- Ends a clear acrylic hull tube with a flange that can be opened and resealed. Two a year, one for each end.
- Tube end: bore 223.5 mm for 18 mm, then 222 mm; outside 238.5 mm.
- Mating part (drum or cap): bore or recess 220 mm, at least 3.5 mm deep; flat face out to 258 mm; twelve 4.5 mm holes at radius 124 mm, the first 15 degrees from the rail.
- Rail under the hull, on which the flange slides: top 121 mm from the axis and 26 mm wide, flanks undercut by 30 degrees.
- An electronics rack within a 208 mm circle passes through.
- 0.3 MPa outside; 5 to 40 °C. The mating part is aluminium; acrylic moves about three times as much with heat.

Acrylic shouldn't hold screws, so a ring turned from aluminium 6061-T6 takes them: flange 258 x 8 mm, twelve M4 threads, bore 212 mm for the rack.

Its 17 mm spigot goes into the tube. The first 10 mm leave 0.8 mm all round for a soft polyurethane bead, which follows the tube. From 20 down to 5 °C the acrylic closes in by about 0.08 mm on the radius; the land behind the bead has 0.15 mm of play. That land carries a 3 mm O-ring, squeezed to 2.35 mm, so the bond isn't the only seal.

Depth pushes the flange onto the tube's end with 13.4 kN, about 3 MPa on the acrylic.

The face groove is 2.7 mm deep for 3.5 mm cord. Its inner wall, 224 mm across, holds a slightly smaller ring by stretch while the tube slides on. A 3 mm pilot centres the joint. The dovetail slot is milled with 0.3 mm of play and stays 4 mm clear of the groove.

The part in FreeCAD (millimetres):

```python
"""Collar."""

import math
import FreeCAD as App
import Part
from FreeCAD import Vector

HEIGHT = 508
ENDS = (-1, 1)
Z = Vector(0, 0, 1)
DECK_TOP = 244
FLANGE_R = 129
FLANGE_T = 8
BOLT_R = 124
BOLTS = 12
HULL_Z = HEIGHT - FLANGE_R
DRUM_BORE = 220
COLLAR_BORE = 212
COLLAR_LAP = 17
COLLAR_PLAY = 0.15
PILOT_L = 3
BOND_L, BOND_T = 10, 0.8  # a bead of polyurethane, thick enough to follow the acrylic as it warms
COLLAR_GROOVE_D = 218.8
COLLAR_GROOVE_W = 3.7
COLLAR_RING_AT = FLANGE_T + (BOND_L + COLLAR_LAP) / 2
TUBE_SEAT_D = 223.5
HULL_RING = 224
FACE_GROOVE_W = 4.7
FACE_GROOVE_DEPTH = 2.7
CRADLE_FLOOR = 4
RAIL_W = 26
RAIL_R = 121
RAIL_FLANK = 30
RAIL_PLAY = 0.3
RAIL_H = HULL_Z - DECK_TOP - RAIL_R


def circle_of(radius, count, start=0):
    return [(radius * math.cos(a), radius * math.sin(a)) for a in (math.radians(start + 360 * k / count) for k in range(count))]


def half_section(points):
    """The face to revolve about z, from (radius, z) corners; a third number chamfers that corner."""
    cut = []
    for before, (r, z, *chamfer_size), after in zip(points[-1:] + points[:-1], points, points[1:] + points[:1]):
        here = Vector(r, 0, z)
        if chamfer_size:
            for p in (before, after):
                toward = Vector(p[0], 0, p[1]) - here
                toward.normalize()
                cut.append(here + toward * chamfer_size[0])
        else:
            cut.append(here)
    return Part.Face(Part.makePolygon(cut + cut[:1]))


def mirrored(points):
    """An outline that is symmetric about x = 0, from its +x half."""
    return points + [(-x, y) for x, y in reversed(points) if x]


BOLT_CIRCLE = circle_of(BOLT_R, BOLTS, 180 / BOLTS)


def dovetail(play=RAIL_PLAY):
    """The slot in a flange's rim, which lies toward +y from the hull's axis; without play, the rail itself."""
    flank = math.radians(RAIL_FLANK)
    return mirrored([(RAIL_W / 2 - down * math.tan(flank) + play / math.cos(flank), RAIL_R + down) for down in (-play, RAIL_H - CRADLE_FLOOR)])


def face_groove(z):
    """The section of a main O-ring's groove in the face at z = 0, cut toward z."""
    inside = HULL_RING / 2
    return half_section([(inside, 0), (inside + FACE_GROOVE_W, 0), (inside + FACE_GROOVE_W, z), (inside, z)])


def rail_slot():
    points = [Vector(x, y, 0) for x, y in dovetail()]
    return Part.Face(Part.makePolygon(points + points[:1]))


def make_collar():
    """Its sealing face is z = 0, and its pilot centres it in drum or stern cap. The spigot has an O-ring behind its bond; the bond sets with both collars on the cradle's rail, which clocks them."""
    bore, pilot, land, groove = COLLAR_BORE / 2, DRUM_BORE / 2 - COLLAR_PLAY, TUBE_SEAT_D / 2 - COLLAR_PLAY, COLLAR_GROOVE_D / 2
    bond, end, (near, far) = TUBE_SEAT_D / 2 - BOND_T, FLANGE_T + COLLAR_LAP, (COLLAR_RING_AT + way * COLLAR_GROOVE_W / 2 for way in ENDS)
    section = half_section([(bore, -PILOT_L, 0.5), (pilot, -PILOT_L, 1.5), (pilot, 0), (FLANGE_R, 0, 0.5), (FLANGE_R, FLANGE_T, 0.5), (bond, FLANGE_T), (bond, FLANGE_T + BOND_L),
                            (land, FLANGE_T + BOND_L), (land, near), (groove, near), (groove, far), (land, far), (land, end, 0.5), (bore, end, 1)])
    collar = section.revolve(Vector(0, 0, 0), Z, 360)
    collar = collar.cut(face_groove(FACE_GROOVE_DEPTH).revolve(Vector(0, 0, 0), Z, 360))
    for x, y in BOLT_CIRCLE:
        collar = collar.cut(Part.makeCylinder(4 / 2, FLANGE_T + 2, Vector(x, y, -1)))
    return collar.cut(rail_slot().extrude(Z * FLANGE_T))


result = make_collar()
Part.show(result)
```
